This link swings on an exoskeleton's right hip drive and guides the bar that carries the knee.

Positions are below the hip axis:
- Drive output: pilot 20 mm, eight M5 and two 5 mm dowels on 39 mm. Screw heads, 5 mm high, must not stand out toward the thigh.
- Bar 35 × 12 mm. Its top is 305 mm above the knee and a shim on it reaches 118 mm above the knee. Hip to knee goes from 370 to 490 mm; keep 60 mm of overlap.
- From behind: clamping lever M6 and index plunger M8 × 1. A 5 mm pin ends the travel.
- A 3 mm lid closes the outer side, and two cover screws pass through.
- A cuff bracket bolts inside, 190 mm down, with two M5 at ±22.3 mm.
- The link's sides strike the hip stop, 38 to 54 mm from the axis, at 108 degrees forward and 21 degrees back. The stop is cut for a link 54 mm wide.
- Loads: 137 N m about the axis, 97 N m sideways. The cuff takes the 137 N m as 721 N, 88 mm inward of the link's middle, which also twists the link with 63 N m.

100 a year.

Bar, lid and drive all register on this piece, so I mill it from 7075-T6 flat bar on both sides, with the cross holes in a jig.

It ends 245 mm below the hip: at the shortest setting the shim comes to 252 mm, which leaves 7 mm. The channel, 35.2 × 12.2 mm, starts at 56 mm, and the bar then stops at 65 mm, just clear of its round corners.

The link is 54 mm wide and 16 mm thick, which leaves walls of 9.4 mm for threads and a floor of 3.8 mm. Sideways, 97 N m gives about 145 MPa at the weakest section, through the two cover screws; hole edges run higher and are to be tested. About the axis, 137 N m gives only about 22 MPa in the plain channel. The cuff's twist of 63 N m weighs more: about 85 MPa of shear in the walls, reckoned without the lid, and it also bends them near the channel's closed end, by the cover screws. So the test must load the link through the cuff and sideways together.

A recess 50 mm across and 6 mm deep sinks the output's screw heads. Lever and plunger enter the rear wall at 208 and 232 mm, where the bar lies at every setting.

CAD program (FreeCAD, mm):

```python
"""Right thigh link.

The hip axis is z, pointing outward; y is up and x forward. z = 0 is where the drive sits on its plate, 11.9 mm outside the link's outer face.
"""

import math
import FreeCAD as App
import Part
from FreeCAD import Vector

TIGHT, SLIP = 0.03, 0.02  # a hole is this much under a pressed dowel, or over a slipped or bonded part
PLAY = 0.1  # round a sliding bar, each side
LEAD_IN = 0.4
PITCH = {2: 0.4, 3: 0.5, 4: 0.7, 5: 0.8, 6: 1, 8: 1, 20: 1.5}  # M8 and M20 are fine threads
CLEAR = {3: 3.4, 4: 4.5, 5: 5.5, 6: 6.6}
OUT_PILOT = 20
OUT_PCD = 39
DOWEL_D = 5


def polar(r, angle):
    return r * math.cos(math.radians(angle)), r * math.sin(math.radians(angle))


def bolt_circle(d, count, start=0):
    return [polar(d / 2, start + 360 * k / count) for k in range(count)]


def pairs(x, ys):
    return [(side * x, y) for y in ys for side in (-1, 1)]


OUT_DOWELS = bolt_circle(OUT_PCD, 2, 90)
OUT_SCREWS = [p for k, p in enumerate(bolt_circle(OUT_PCD, 10, 90)) if k % 5]
PLATE_T = 8
SHIM_T = 4
BAR_W = 35
BAR_T = 12
BAR_Z = -PLATE_T - SHIM_T - BAR_T / 2  # middle of the sliding bars
LINK_W = 54
LINK_T = 16
LINK_HUB = 66
LINK_OUT = BAR_Z + BAR_T / 2 + PLAY
LINK_IN = LINK_OUT - LINK_T
THIGH_LINK, CHANNEL_FROM = 245, 56  # below the joint's axis
CHANNEL_W, CHANNEL_T, CHANNEL_R = BAR_W + 2 * PLAY, BAR_T + 2 * PLAY, 7.5
RAIL_X, RAIL_W = (LINK_W + CHANNEL_W) / 4, (LINK_W - CHANNEL_W) / 2  # the channel's walls
RECESS_D, RECESS_T = 50, 6
COVER_SINK_D, COVER_SINK = 6, 3  # heads of the cover screws in the links
SEAM, SEAM_DEPTH = 38, 0.5  # groove across the link above its end
STOP_UP = 50
LEVER_UP, PLUNGER_UP = 37, 13  # the thigh's knob stands free below the cuff bracket
TOP_COVER_SCREWS = pairs(RAIL_X, (-63.5,))
UPPER_DOWN = 190
UPPER_SCREWS = pairs(RAIL_X, (-UPPER_DOWN,))


def on_top(spots, z):
    """Mouths of holes, each with its way into the material."""
    return [(Vector(x, y, z), Vector(0, 0, -1)) for x, y in spots]


def underneath(spots, z):
    return [(Vector(x, y, z), Vector(0, 0, 1)) for x, y in spots]


def bored(shape, mouths, d, depth):
    for at, way in mouths:
        shape = shape.cut(Part.makeCylinder(d / 2, depth, at, way))
    return shape


def run_out(m):
    """How much deeper than its thread a blind hole is drilled."""
    return 3 * PITCH[m]


def tapped(shape, mouths, m, depth):
    shape = bored(shape, mouths, m - PITCH[m], depth + run_out(m))
    return bored(shape, mouths, m, depth)


def sunk(shape, x, y, z, d):
    """Cones of 90 degrees, d wide at the face: countersinks and lead-ins."""
    small, height = max(d / 2 - 4, 0.5), min(4, d / 2 - 0.5)
    return shape.cut(Part.makeCone(small, d / 2, height, Vector(x, y, z - height)))


def round_corners(shape, y, radius):
    """Fillets on the edges along z at this y."""
    edges = [e for e in shape.Edges if e.BoundBox.ZLength > 1 and abs(e.CenterOfMass.y - y) < 0.01]
    return shape.makeFillet(radius, edges)


def link_blank(length):
    # the hub runs into the sides through hollow arcs
    hub, neck = LINK_HUB / 2, 20
    x = LINK_W / 2 + neck
    y = -math.sqrt((hub + neck) ** 2 - x ** 2)
    dx, dy = polar(neck, 180 - math.degrees(math.atan2(-y, x)) / 2)
    k = hub / (hub + neck)
    side = [(k * x, k * y), (x + dx, y + dy), (LINK_W / 2, y), (LINK_W / 2, -length)]
    right = [Vector(px, py, LINK_IN) for px, py in side]
    left = [Vector(-px, py, LINK_IN) for px, py in side]
    edges = [
        Part.Arc(right[0], Vector(0, hub, LINK_IN), left[0]),
        Part.Arc(left[0], left[1], left[2]),
        Part.LineSegment(left[2], left[3]),
        Part.LineSegment(left[3], right[3]),
        Part.LineSegment(right[3], right[2]),
        Part.Arc(right[2], right[1], right[0]),
    ]
    face = Part.Face(Part.Wire([e.toShape() for e in edges]))
    return round_corners(face.extrude(Vector(0, 0, LINK_T)), -length, 2)


def channel(length):
    """It runs out through the link's end."""
    end = -length - 2 * CHANNEL_R
    box = Part.makeBox(CHANNEL_W, -CHANNEL_FROM - end, CHANNEL_T, Vector(-CHANNEL_W / 2, end, LINK_OUT - CHANNEL_T))
    return round_corners(box, -CHANNEL_FROM, CHANNEL_R)


def lid_screws(length):
    return pairs(RAIL_X, (-92, 75 - length, 25 - length, 5 - length))


def link_holes(link, length, cover_screws):
    """Of a left link; the lever and the plunger enter its rear wall."""
    link = bored(link, on_top(OUT_SCREWS, LINK_OUT), CLEAR[5], LINK_T - RECESS_T)
    link = bored(link, on_top(OUT_DOWELS, LINK_OUT), DOWEL_D + SLIP, LINK_T - RECESS_T)
    link = tapped(link, on_top(lid_screws(length), LINK_OUT), 3, 8)
    link = bored(link, underneath([(0, STOP_UP - length)], LINK_IN), DOWEL_D - TIGHT, LINK_T - CHANNEL_T)
    link = bored(link, on_top(cover_screws, LINK_OUT), CLEAR[3], LINK_T)
    link = bored(link, underneath(cover_screws, LINK_IN), COVER_SINK_D, COVER_SINK)
    for up, m in ((LEVER_UP, 6), (PLUNGER_UP, 8)):
        link = bored(link, [(Vector(LINK_W / 2, up - length, BAR_Z), Vector(-1, 0, 0))], m, RAIL_W)
    return link


def make_left_thigh_link():
    link = link_blank(THIGH_LINK).cut(channel(THIGH_LINK))
    link = bored(link, underneath([(0, 0)], LINK_IN), RECESS_D, RECESS_T)
    link = bored(link, on_top([(0, 0)], LINK_OUT), OUT_PILOT, LINK_T)
    link = sunk(link, 0, 0, LINK_OUT, OUT_PILOT + 2 * LEAD_IN)
    link = link_holes(link, THIGH_LINK, TOP_COVER_SCREWS)
    link = tapped(link, underneath(UPPER_SCREWS, LINK_IN), 5, 11.5)

    side = SEAM_DEPTH * math.sqrt(2)
    groove = Part.makeBox(LINK_W, side, side, Vector(-LINK_W / 2, -side / 2, -side / 2))
    groove.rotate(Vector(0, 0, 0), Vector(1, 0, 0), 45)
    groove.translate(Vector(0, SEAM - THIGH_LINK, LINK_IN))
    return link.cut(groove).removeSplitter()


left = make_left_thigh_link()

result = left.mirror(Vector(0, 0, 0), Vector(1, 0, 0))
Part.show(result)
```
